- Holds a robot joint's motor, bearing seat and cover on one axis. Stations run from its front face.
- Front plate: spigot 111.94, 3.3 long; 142 × 1.5 O-ring between the faces.
- Stator: 115 across, 4.3 to 29.3, windings to 34.3; bonded, 10 N·m. Its 3 mm key at 30° stands 1.8 proud.
- Bearing seat: 126.94 disc against a ledge at 36.3; six M3 on 121 from 0°, 3 mm dowel at 90°.
- Cover: 126.9 spigot with radial O-ring, closing at 63.3; six M2.5 on 133 from 0°, 3 mm dowel at 270°.
- Robot link: pilot 170; twelve M6 on 158 from 0°, 12.75 kN each, under 12 mm washers at the rear.
- Gear: six M4 from the rear on 158 from 15°, 4 mm dowel at 105°.
- IP54; 1,000 a year.

Everything here hangs on coaxial bores, so I turn the piece from thick-walled 6061 tube and cut all bores in one chucking. A casting would need the same cuts and a die as well.

The bores step up toward the rear: 112, 115.06 and 127. The first step stops the stator, with 0.06 mm left for glue on the diameter, and the second is the bearing seat's ledge. The keyway is broached through from the front to that ledge.

The flange is 170 across and 16.3 thick. Under a 12 mm washer a link bolt presses with 12,750 / 79 = 161 MPa, which 6061-T6 takes.

The washers reach in to 146 mm, so the barrel is 140. That leaves a 6.5 mm wall round the 127 bore, enough for the M2.5 threads on 133. The last 1.5 mm of this bore flares to 128 and leads the cover's O-ring in. The front O-ring groove, 1.15 deep, lies inside the bolt circle.

CAD program (build123d, mm):

```python
"""Housing. Stations in this program start 61.7 ahead of its front face; the solid itself has that face at z = 0."""

import math
from typing import NamedTuple
from build123d import *

class Turned(NamedTuple):
    """Outside and bore of a round piece, front to rear, as corners (diameter, station, edge): edge > 0 is a chamfer, < 0 a radius."""
    outside: list
    inside: list

    @property
    def front(self):
        return min(corner[1] for corner in self.outside + self.inside)

    @property
    def rear(self):
        return max(corner[1] for corner in self.outside + self.inside)


class Holes(NamedTuple):
    """Like holes from station start to station end; a thread runs from start, and mouth is the chamfer there."""
    at: list
    d: float
    start: float
    end: float
    blind: bool = False
    thread: float = 0
    thread_length: float = 0
    mouth: float = 0


def polar(radius, angle):
    return radius * math.cos(math.radians(angle)), radius * math.sin(math.radians(angle))


def spaced(count, first=0):
    return [first + k * 360 / count for k in range(count)]


def on_circle(d, count, first=0):
    return [polar(d / 2, angle) for angle in spaced(count, first)]


BREAK, LEAD = 0.3, 0.5  # broken edge, lead-in chamfer
SLIP = 0.04
BOND = 0.06
PITCH = {2.5: 0.45, 3: 0.5, 4: 0.7, 6: 1}
CLEAR = {2.5: 2.9, 3: 3.4, 4: 4.5, 6: 6.6}  # ISO 273 medium
DRILL_POINT = 140
CORD, GROOVE_W, GROOVE_DEPTH = 1.5, 2, 1.15  # O-rings, squeezed 23%
DOWEL_D = 3
DOWEL_SUNK = 5
DOWEL_PRESS = 0.02
RING_D = 170
BARREL_D = 140
HOUSING_FRONT = 61.7
FLANGE_REAR = 78
HOUSING_REAR = 125
MOUNT_CIRCLE = 158
MOUNT_BOLTS = on_circle(MOUNT_CIRCLE, 12)
FLANGE_SCREWS = on_circle(MOUNT_CIRCLE, 6, 15)  # their heads stand on the flange's rear face
FLANGE_ORING = 142
FLANGE_DOWEL, FLANGE_DOWEL_D, FLANGE_DOWEL_L, FLANGE_DOWEL_AT = on_circle(MOUNT_CIRCLE, 1, 105), 4, 20, 49.2
STATOR_D = 115
STACK_FRONT = 66
STATOR_KEY_W = 3
STATOR_KEY_ROOM = 2
STATOR_KEY_ANGLE = 30
PLATE_SPIGOT = 112
SEAT_D = 127
SEAT_FRONT = 98
SEAT_CIRCLE = 121
SEAT_SCREWS, SEAT_DOWEL = on_circle(SEAT_CIRCLE, 6), on_circle(SEAT_CIRCLE, 1, 90)
COVER_CIRCLE = 133
COVER_SCREWS = on_circle(COVER_CIRCLE, 6)
COVER_DOWEL = on_circle(COVER_CIRCLE, 1, 270)


def tapped(at, size, start, length):
    """Blind threads; a negative length runs toward the front."""
    return Holes(at, size - PITCH[size], start, start + length + math.copysign(2 * PITCH[size], length), True, size, abs(length))


def half_section(shape):
    corners = [(d / 2, station - shape.front, *edge) for d, station, *edge in shape.outside + shape.inside[::-1]]
    with BuildSketch(Plane.XZ) as section:
        Polygon(*[corner[:2] for corner in corners], align=None)
        for r, z, edge in (corner for corner in corners if len(corner) == 3):
            vertex = section.vertices().sort_by_distance((r, z))[0]
            chamfer(vertex, edge) if edge > 0 else fillet(vertex, -edge)
    return section.sketch


def ring_section(bore, outside, z, width):
    with BuildSketch(Plane.XZ) as section:
        with Locations((bore / 2, z)):
            Rectangle((outside - bore) / 2, width, align=Align.MIN)
    return section.sketch


def face_groove(oring, z):
    """Section of an O-ring groove whose front lies at z."""
    return ring_section(oring + CORD - GROOVE_W, oring + CORD + GROOVE_W, z, GROOVE_DEPTH)


def drilled(front, *patterns):
    """What the holes take out of a piece whose front face is at that station."""
    solids = []
    for holes in patterns:
        depth, r, top = abs(holes.end - holes.start), holes.d / 2, (holes.thread or holes.d) / 2
        wall = [(top + holes.mouth, 0), (top, holes.mouth)]
        if 0 < holes.thread_length < depth:
            wall += [(top, holes.thread_length), (r, holes.thread_length)]
        wall += [(wall[-1][0], depth), (0, depth + holes.blind * r / math.tan(math.radians(DRILL_POINT / 2)))]
        way = math.copysign(1, holes.end - holes.start)
        with BuildPart() as hole:
            with BuildSketch(Plane.XZ):
                Polygon(*[(x, way * z) for x, z in dict.fromkeys([(0, 0), *wall])], align=None)
            revolve(axis=Axis.Z)
        solids += [Pos(x, y, holes.start - front) * hole.part for x, y in holes.at]
    return solids


HOUSING = Turned(
    [(RING_D, HOUSING_FRONT, LEAD), (RING_D, FLANGE_REAR, BREAK), (BARREL_D, FLANGE_REAR, -1), (BARREL_D, HOUSING_REAR)],
    [(PLATE_SPIGOT, HOUSING_FRONT, LEAD), (PLATE_SPIGOT, STACK_FRONT), (STATOR_D + BOND, STACK_FRONT), (STATOR_D + BOND, SEAT_FRONT, LEAD),
     (SEAT_D, SEAT_FRONT), (SEAT_D, HOUSING_REAR - 1.5), (SEAT_D + 1, HOUSING_REAR)])  # bores
HOUSING_BOLT_HOLES = Holes(MOUNT_BOLTS, CLEAR[6], HOUSING_FRONT, FLANGE_REAR)
HOUSING_SCREW_HOLES = Holes(FLANGE_SCREWS, CLEAR[4], HOUSING_FRONT, FLANGE_REAR)
HOUSING_FRONT_DOWEL = Holes(FLANGE_DOWEL, FLANGE_DOWEL_D - DOWEL_PRESS, HOUSING_FRONT, FLANGE_DOWEL_AT + FLANGE_DOWEL_L + 1, True, mouth=BREAK)
HOUSING_SEAT_THREADS = tapped(SEAT_SCREWS, 3, SEAT_FRONT, -5.8)
HOUSING_COVER_THREADS = tapped(COVER_SCREWS, 2.5, HOUSING_REAR, -6.5)
HOUSING_SEAT_DOWEL = Holes(SEAT_DOWEL, DOWEL_D - DOWEL_PRESS, SEAT_FRONT, SEAT_FRONT - DOWEL_SUNK - 1, True)
HOUSING_COVER_DOWEL = Holes(COVER_DOWEL, DOWEL_D - DOWEL_PRESS, HOUSING_REAR, HOUSING_REAR - DOWEL_SUNK - 1, True)

with BuildPart() as housing:
    revolve(half_section(HOUSING), Axis.Z)
    revolve(face_groove(FLANGE_ORING, 0), Axis.Z, mode=Mode.SUBTRACT)
    add(drilled(HOUSING.front, HOUSING_BOLT_HOLES, HOUSING_SCREW_HOLES, HOUSING_FRONT_DOWEL), mode=Mode.SUBTRACT)
    add(drilled(HOUSING.front, HOUSING_SEAT_THREADS, HOUSING_COVER_THREADS, HOUSING_SEAT_DOWEL, HOUSING_COVER_DOWEL), mode=Mode.SUBTRACT)
    with BuildSketch():  # keyway for the stator
        Rectangle(STATOR_D / 2 + STATOR_KEY_ROOM, STATOR_KEY_W + SLIP, rotation=STATOR_KEY_ANGLE, align=(Align.MIN, Align.CENTER))
    extrude(amount=SEAT_FRONT - HOUSING.front, mode=Mode.SUBTRACT)

result = housing.part
```
